On this platform stands the column of a two-armed indoor robot. Measure from its centre. Four 25.4 mm posts end under it at 116 mm each way, tapped M6. Beside each post two angle brackets meet its underside with M5 screws, at 116 and 90.6 mm, and the same swapped. The column's foot, 158 mm across its flats, lies on top with four M5 bolts at 39 mm each way; a 104 mm square plate takes their nuts below.

If an arm jams, the column tips on its foot with up to 40 N m. Camera leads of 4.5 mm must come up behind the column with their moulded plugs, 16 by 8 mm, already on. Users see this surface, want it white, and fix things to it. We build 10 a year.

White acetal needs no paint and cuts cleanly on a router, with no tool to pay for at ten a year. I make it 258 mm square with 14 mm corners, just over the posts, and 10 mm thick. At 40 N m the posts hold it with 172 N a side. On the side that lifts, it bends over the edge of the nuts' plate, 64 mm inside the posts, where two of its slots narrow it to 204 mm: 11 N m, or 3.2 MPa.

The thickness also hides the M6 heads with their washers in recesses 13 mm wide and 5 mm deep. Acetal creeps under a tight screw, so the eight bracket holes are 8.1 mm, for metal sleeves that carry the preload past it. Along each side run eight slots of 27 by 9 mm at 20 mm pitch. A USB plug passes through one flat, and there is always a slot near for an accessory.

The part in CadQuery (millimetres):

```python
"""Deck."""

import cadquery as cq

SIDES = (1, -1)  # right, left
CLEAR = {3: 3.4, 4: 4.5, 5: 5.5, 6: 6.6}
VENT_PITCH = 20
VENTS = 8
BAR = 25.4
POST_AT = 116
BRACKET_AT = POST_AT - BAR  # where an angle bracket's free hole lies
DECK, DECK_T, DECK_R = 258, 10, 14
DECK_SLOT_AT, DECK_SLOT, DECK_RECESS = 108, (27, 9), (13, 5)
DECK_SLEEVE_HOLE = 8.1
FOOT_BOLT = 39

POSTS = [(a * POST_AT, b * POST_AT) for b in (-1, 1) for a in SIDES]
BRACKET_HOLES = [p for x, y in POSTS for p in ((x / POST_AT * BRACKET_AT, y), (x, y / POST_AT * BRACKET_AT))]


def make_deck():
    return (
        cq.Workplane("XY")
        .box(DECK, DECK, DECK_T, centered=(True, True, False))
        .edges("|Z")
        .fillet(DECK_R)
        .faces(">Z")
        .workplane(origin=(0, 0, DECK_T))
        .rarray(2 * DECK_SLOT_AT, VENT_PITCH, 2, VENTS)
        .slot2D(*DECK_SLOT)
        .cutThruAll()
        .rarray(VENT_PITCH, 2 * DECK_SLOT_AT, VENTS, 2)
        .slot2D(*DECK_SLOT, angle=90)
        .cutThruAll()
        .rarray(2 * FOOT_BOLT, 2 * FOOT_BOLT, 2, 2)
        .hole(CLEAR[5])
        .pushPoints(BRACKET_HOLES)
        .hole(DECK_SLEEVE_HOLE)
        .pushPoints(POSTS)
        .cboreHole(CLEAR[6], *DECK_RECESS)
    )


result = make_deck()
```
